- Job: the motor shaft of a rover's steering joint. It carries the rotor magnets and drives a strain wave reducer.
- Positions are measured from the shaft's front end, in mm.
- 0 to 11: wave generator, bore 14.99, pressed on.
- 11 to 16 and 37.5 to 42.5: ball bearings 15 × 24 × 5. Their inner rings are 17.9 across, and their seals stand back 0.3.
- 19 to 35: magnet ring, bore 22.06, bonded.
- 46.1 to 49.1: encoder ring, bore 15.07, bonded, flush with the rear end.
- A wire tube of 9.53 diameter runs through the middle and turns fifty times slower.
- A lip seal, 12.7 outside and 2.4 wide, sits in the rear end and keeps the reducer's grease in.
- 2 N m peak, 1,500 rpm.
- Four a year.

Everything here runs on one axis, so I turn the shaft from bar in two chuckings. Stainless 303 cuts cleanly and needs no coating that would spoil the fits.

Both journals are 15.01 mm, a light press in bearings and wave generator. Between them an 18 mm collar gives each bearing a shoulder that touches only its inner ring. The middle rises to 22 mm for the magnets, with 0.06 mm on the diameter for adhesive.

The bore is 11 mm, which leaves 0.7 mm round the wire tube. At the rear it opens to 12.7 mm over 2.4 mm for the seal. The wall there is only 1.2 mm, but the torque flows forward from the magnets and never passes it. In the front journal, 2 N m gives about 4 MPa.

Lead-in chamfers of 0.4 mm start the magnet seat and the front journal.

The part in build123d (millimetres):

```python
"""Rotor shaft 25. z = 0 is the reducer's mounting face; the shaft's front end lies at z = 16."""

import math
from dataclasses import dataclass, replace
from functools import cache
from build123d import *

INCH = 25.4
LEAD_IN = 0.4
CAP = "Cap screw"
SUNK = "Countersunk screw"
TAPPING = "Tapping screw"
DOWEL = "Dowel"
BEARING_6802 = (15, 24, 5, 17.9)
Z = Vector(0, 0, 1)
HERE = Location()


def facing(point, normal, x_dir=None):
    """A place whose z axis is the normal."""
    return Plane(origin=point, z_dir=normal, x_dir=x_dir).location


def polar(radius, angle):
    return radius * math.cos(math.radians(angle)), radius * math.sin(math.radians(angle))


def circle_of(diameter, count, z=0.0, start=0.0):
    return [(*polar(diameter / 2, start + 360 * k / count), z) for k in range(count)]


def outline(*corners, chamfered=False):
    """A face through corners (x, y) or (x, y, size); the size rounds or chamfers that corner."""
    if sum(a[0] * b[1] - a[1] * b[0] for a, b in zip(corners, corners[1:] + corners[:1])) < 0:
        corners = corners[::-1]
    points, turns, edges = [Vector(c[0], c[1]) for c in corners], [], []
    for k, (point, corner) in enumerate(zip(points, corners)):
        size = corner[2] if len(corner) > 2 else 0
        back, ahead = (points[k - 1] - point).normalized(), (points[(k + 1) % len(points)] - point).normalized()
        reach = size if chamfered or not size else size / math.tan(math.radians(back.get_angle(ahead)) / 2)
        turns.append((point + back * reach, point + ahead * reach, -back))
    for (start, end, heading), (following, _, _) in zip(turns, turns[1:] + turns[:1]):
        if (end - start).length > 1e-6:
            edges.append(Edge.make_line(start, end) if chamfered else Edge.make_tangent_arc(start, heading, end))
        if (following - end).length > 1e-6:
            edges.append(Edge.make_line(end, following))
    return Face(Wire(edges))


def spun(*corners, at=HERE, mode=Mode.ADD):
    """Revolves a profile of (radius, z) or (radius, z, chamfer) about z."""
    revolve(at * Plane.XZ.location * outline(*corners, chamfered=True), Axis(at), mode=mode)


@dataclass(frozen=True)
class Bolts:
    """Like screws or dowels: each place is the middle of a head's bearing face, with z pointing out of the work."""

    kind: str
    d: float
    length: float
    grip: float
    places: tuple
    tensile: bool = False

    @property
    def name(self):
        """The rover shakes, so every machine screw is coated with medium thread lock."""
        if self.kind in (TAPPING, DOWEL):
            return f"{self.kind} {self.d:g}x{self.length:g}"
        grade = (" 12.9" if self.kind == CAP else " 10.9") if self.tensile else ""
        return f"{self.kind} M{self.d:g}x{self.length:g}{grade}, thread lock"

    @property
    def high_tensile(self):
        """Plated alloy steel in place of stainless, for flanges that carry torque by friction."""
        return replace(self, tensile=True)

    def beyond(self, gap=0.0):
        """The places on the far side of the grip, with z pointing on along the screws."""
        return [place * Pos(0, 0, -self.grip - gap) * Rot(180, 0, 0) for place in self.places]

    def at(self, seat):
        return replace(self, places=tuple(seat * place for place in self.places))

    def seen_from(self, seat):
        return self.at(seat.inverse()).places


def bolts(kind, d, length, grip, out, points, both=False):
    """both: the same again on the other side, mirrored along out."""
    places = [facing(point, out) for point in points]
    if both:
        places += [facing(Vector(point) - out * 2 * out.dot(Vector(point)), -out) for point in points]
    return Bolts(kind, d, length, grip, tuple(places))


@dataclass(frozen=True)
class Gearing:
    size: int
    outside: float  # the reducer: flange, pilot nose, output flange, cavity, length behind the mounting face
    nose: float
    output: float
    cavity: float
    body: float
    mount: tuple  # circle, count, thread
    flange: tuple
    stator: float  # the motor: outside, air gap, length over the windings, seat of the magnets
    air_gap: float
    stack: float
    hub: float

    @property
    def can(self):
        return self.stator + (9 if self.size == 17 else 10)

    @property
    def can_end(self):
        return self.body + WEB + self.stack + 3

    def board_at(self, brake):
        return self.can_end + SHIELD + brake * BRAKE + INSULATOR

    def cap_end(self, brake):
        return self.board_at(brake) + BOARD + CAP_HEIGHT

    def mount_bolts(self, grip, length):
        circle, count, d = self.mount
        return bolts(SUNK, d, length, grip, -Z, circle_of(circle, count, -grip, 180 / count)).high_tensile

    def output_bolts(self, grip, length, kind=CAP):
        circle, count, d = self.flange
        return bolts(kind, d, length, grip, -Z, circle_of(circle, count, -OUTPUT - grip, 180 / count))

    def output_dowels(self, grip, length=10, count=2):
        return bolts(DOWEL, 4, length, grip, -Z, circle_of(self.flange[0], count, -OUTPUT - grip))

    @property
    def lead_holes(self):
        """Where the phase leads, and the brake's, run to the driver."""
        return [polar(self.stator / 2 - 3.2, angle) for angle in (60, 180)]

    @property
    def housing_bolts(self):
        circle, count, d = self.mount
        return bolts(CAP, d, 10, WEB, Z, circle_of(circle, count // 2, self.body + WEB))

    def cap_bolts(self, brake=False, slip_ring=False):
        top = self.cap_end(brake) + slip_ring * SLIP_FLANGE
        return bolts(CAP, 2.5, 30 if brake else 20, top - self.can_end, Z, circle_of((self.can + self.stator) / 2, 3, top, 60))


OUTPUT = 9
WEB, SHIELD, BRAKE, INSULATOR, BOARD, CAP_HEIGHT, SLIP_FLANGE = 4, 5, 8, 1.6, 1.6, 5.4, 2
SEAL_SEAT = INCH / 2
SEAL_WIDE = 2.4
JOURNAL, BEARING_SEAT, BEARING_WIDTH, _ = BEARING_6802
K5_JOURNAL = JOURNAL + 0.01
COLLAR = 18
SHAFT_BORE = 11
SHAFT_PROUD = 3.5
SIZE_25 = Gearing(25, 85, 64, 56, 63, 28, (76, 6, 4), (42, 6, 5), 50, 31, 20, 22)


def rotor_shaft(g, brake=False):
    """Hollow; its k5 journals are pressed into wave generator and bearings. A seal in its rear end keeps the reducer's grease in. brake: lengthens it for a brake, which this joint doesn't have."""
    front, rear, r = g.body + WEB, g.can_end - 1.5, K5_JOURNAL / 2
    start, end = g.body - 12, g.board_at(brake) + SHAFT_PROUD
    seat = [] if g.hub == COLLAR else [(COLLAR / 2, front + 1), (g.hub / 2, front + 1, LEAD_IN), (g.hub / 2, rear - 1, LEAD_IN), (COLLAR / 2, rear - 1)]
    with BuildPart() as part:
        spun((SHAFT_BORE / 2, start, 0.3), (r, start, LEAD_IN), (r, front), (COLLAR / 2, front, 0.3), *seat, (COLLAR / 2, rear, 0.3), (r, rear), (r, end, 0.3),
             (SEAL_SEAT / 2, end, 0.3), (SEAL_SEAT / 2, end - SEAL_WIDE), (SHAFT_BORE / 2, end - SEAL_WIDE))
    return part.part


@cache
def make_rotor_shaft_25():
    return rotor_shaft(SIZE_25)


result = make_rotor_shaft_25()
```
